Close in the space behind a mower's engine and let cooling air through. 400 a year.

Datum: centre plane, front of the rear bulkhead (forward is negative y), top of the side rails.

- Rails: x 268 to 308 each side, M6 nuts at x ±290, y -260.
- Bulkhead tabs: top at z 162, M6 nuts at x ±243, y -36. Between them a ledge 320 wide reaches forward to y -50.
- Bulkhead side returns: outer faces at x ±306, forward to y -38, z 4 to 156. They close the gap behind the cover's sides.
- Lid hinges: M5 screws at x ±174 and ±204, y -24.
- Throttle lever: M6 screws at x 194 and 268, z 89, on a face towards the front.

The engine moves with the deck. At its highest, the starter, radius 105 about x 0, y -326, reaches z 164. The filler cap, radius 31 at x 103, y -220, must be reachable from above.

Someone may sit on top: 550 N at x 0, y -68. Rain, heat, grass dust.

The starter rises as high as the bulkhead's tabs, so the top can't close over the engine. I cut an opening 298 wide, back to y -186, which also bares the filler cap.

The rest is one 2 mm DC01 sheet: top, two sides and two front faces with feet, laser cut and folded. One sheet saves welding and distortion. Two M6 bolts hold the feet and two the top.

At the given place the seat load is only 18 ahead of the ledge: 550 N × 18 mm over 320 × 2²/6 = 213 mm³ is 46 MPa. At the opening's edge the same sum gives 350 MPa, past the yield of DC01, so sitting there must be tested.

Each side has two rows of twelve upright slots, 60 × 8.5, for air, and a larger window in the lower row. The sides end 0.5 above the rails, so paint doesn't rub. At the rear they lap the bulkhead's returns by 4, without play, and spring out by the thickness of the two coats. The left front face carries the throttle lever. The finish is powder coat.

The part in build123d (millimetres):

```python
"""Cover. Top, two louvred sides and two front faces with feet, folded from one sheet.

Drawn at its place in the machine: the bulkhead's front is at y 308 and the top of the rails at z 332.
"""

import math
from build123d import *

SIDES = (1, -1)  # left, right
CLEAR = {3: 3.4, 4: 4.5, 5: 5.5, 6: 6.6, 8: 9, 10: 11, 12: 12.5, 20: 20.5}  # holes for screws
SHEET = 2
PLAY = 0.5
FRAME_X = 308
RAIL_Z = 332


def reach(start, length, angle):
    """The point at that length from start; the angle is counted from the first axis toward the second."""
    return (start[0] + length * math.cos(math.radians(angle)), start[1] + length * math.sin(math.radians(angle)))


def bearing_to(a, b):
    return math.degrees(math.atan2(b[1] - a[1], b[0] - a[0]))


COVER_Z, COVER_Y, COVER_SIDE_Y, COVER_FRONT_X, BAY_X, BAY_Y = 496, (66, 296), 274, 174, 149, 122
COVER_FOOT, COVER_SCREW = (290, 48), (243, 272)
LOUVRES, LOUVRE_PITCH, LOUVRE_W, LOUVRE_H, LOUVRE_Y, LOUVRE_Z = 12, 15.5, 8.5, 60, 167, (451, 377)
WINDOWS, WINDOW_H = [(0.5, 374), (5.5, 380)], 38  # left and right: louvres behind the middle, and z
THROTTLE, THROTTLE_SCREWS = (231, 421), 74
HINGE, HINGE_X, HINGE_HOLES = (COVER_Y[1] + 1, COVER_Z + 4.5), 189, (30, 26)


def outline(points, mode=Mode.ADD):
    """Adds a polygon to the sketch; a third number rounds that corner."""
    corners, edges = [], []
    for before, here, after in zip(points[-1:] + points[:-1], points, points[1:] + points[:1]):
        p = Vector(*here[:2])
        if len(here) == 2:
            corners.append((p, p))
            continue
        a, b = (Vector(*before[:2]) - p).normalized(), (Vector(*after[:2]) - p).normalized()
        half = math.radians(a.get_angle(b)) / 2
        back = here[2] / math.tan(half)
        corners.append((p + a * back, p + b * back))
        edges.append(Edge.make_three_point_arc(p + a * back, p + (a + b).normalized() * (here[2] / math.sin(half) - here[2]), p + b * back))
    edges += [Edge.make_line(a[1], b[0]) for a, b in zip(corners, corners[1:] + corners[:1]) if (a[1] - b[0]).length > 1e-6]
    add(Face(Wire.combine(edges)[0]), mode=mode)


def strip(points, t, r=None):
    """Adds the section of a folded sheet: points are the corners of one face, the metal lies to their left, r is the inner radius."""
    r = r or t
    ways = [bearing_to(a, b) for a, b in zip(points, points[1:])]
    near, far = [points[0]], [reach(points[0], t, ways[0] + 90)]
    for p, a, b in zip(points[1:], ways, ways[1:]):
        turn = (b - a + 180) % 360 - 180
        near.append((*p, r + t if turn > 0 else r))
        far.append((*reach(p, t / math.cos(math.radians(turn / 2)), a + turn / 2 + 90), r if turn > 0 else r + t))
    outline(near + [points[-1], reach(points[-1], t, ways[-1] + 90)] + far[::-1])


def holes(d, *places):
    with Locations(*places):
        Circle(d / 2, mode=Mode.SUBTRACT)


def rod(d, a, b, mode=Mode.ADD):
    """A cylinder from a to b."""
    add(Solid.make_cylinder(d / 2, math.dist(a, b), Plane(a, z_dir=Vector(b) - Vector(a))), mode=mode)


def across(y):
    """The plane at y, with x and z as its axes; it faces forward."""
    return Plane.XZ.offset(-y)


def hinge_screws(row):
    """On the cover (row -1) or the lid (row 1)."""
    return [(s * HINGE_X + i * HINGE_HOLES[0] / 2, HINGE[0] + row * HINGE_HOLES[1] / 2) for s in SIDES for i in (1, -1)]


THROTTLE_HOLES = [(THROTTLE[0] + i * THROTTLE_SCREWS / 2, THROTTLE[1]) for i in (1, -1)]

bend, (front, rear) = 2 * SHEET, COVER_Y
fold_x, fold_y, fold_z, low = FRAME_X - bend, front + bend, COVER_Z - bend, RAIL_Z + bend
with BuildPart() as cover:
    with BuildSketch(Plane.XY.offset(COVER_Z)):
        outline([(0, BAY_Y), (BAY_X, BAY_Y, 14), (BAY_X, fold_y + 2, 14), (COVER_FRONT_X, fold_y + 2), (COVER_FRONT_X, fold_y), (fold_x - 1, fold_y), (fold_x - 1, fold_y + 1),
                 (fold_x, fold_y + 1), (fold_x, COVER_SIDE_Y), (fold_x - 2, COVER_SIDE_Y), (fold_x - 2, rear, 16), (0, rear)])
        holes(CLEAR[6], COVER_SCREW)
        holes(CLEAR[5], *hinge_screws(-1)[:2])
    extrude(amount=-SHEET)
    with BuildSketch(across(COVER_SIDE_Y)):
        strip([(FRAME_X, fold_z - 3), (FRAME_X, COVER_Z), (fold_x - 1, COVER_Z)], SHEET)
    extrude(amount=COVER_SIDE_Y - fold_y - 1)
    with BuildSketch(Plane.YZ.offset(FRAME_X)):
        outline([(front, fold_z - 1), (front, RAIL_Z + PLAY), (COVER_SIDE_Y, RAIL_Z + PLAY), (COVER_SIDE_Y, fold_z - 1)])
        for z in LOUVRE_Z:
            with Locations((LOUVRE_Y, z)):
                with GridLocations(LOUVRE_PITCH, 0, LOUVRES, 1):
                    SlotOverall(LOUVRE_H, LOUVRE_W, rotation=90, mode=Mode.SUBTRACT)
    extrude(amount=-SHEET)
    with BuildSketch(Plane.YZ.offset(COVER_FRONT_X)):
        strip([(fold_y + 1, COVER_Z), (front, COVER_Z), (front, fold_z - 3)], SHEET)
    extrude(amount=fold_x - 1 - COVER_FRONT_X)
    with BuildSketch(across(front + SHEET)):
        edge, foot = FRAME_X - SHEET - 0.4, COVER_FOOT[0] - 13
        outline([(COVER_FRONT_X, fold_z - 1), (COVER_FRONT_X, low + 2, 25), (foot, low + 2), (edge, low + 2), (edge, fold_z - 1)])
    extrude(amount=SHEET)
    with BuildSketch(Plane.YZ.offset(foot)):
        strip([(COVER_FOOT[1] - 11, RAIL_Z), (front + SHEET, RAIL_Z), (front + SHEET, low + 3)], SHEET)
    extrude(amount=26)
    with Locations((*COVER_FOOT, RAIL_Z + SHEET)):
        Hole(CLEAR[6] / 2, SHEET)
    mirror(about=Plane.YZ)
    for s, (k, z) in zip(SIDES, WINDOWS):
        with Locations((s * FRAME_X, LOUVRE_Y + k * LOUVRE_PITCH, z)):
            Box(2 * SHEET, 2 * LOUVRE_PITCH, WINDOW_H, mode=Mode.SUBTRACT)
    for x, z in THROTTLE_HOLES:
        rod(CLEAR[6], (x, front, z), (x, front + SHEET, z), Mode.SUBTRACT)

result = cover.part
```
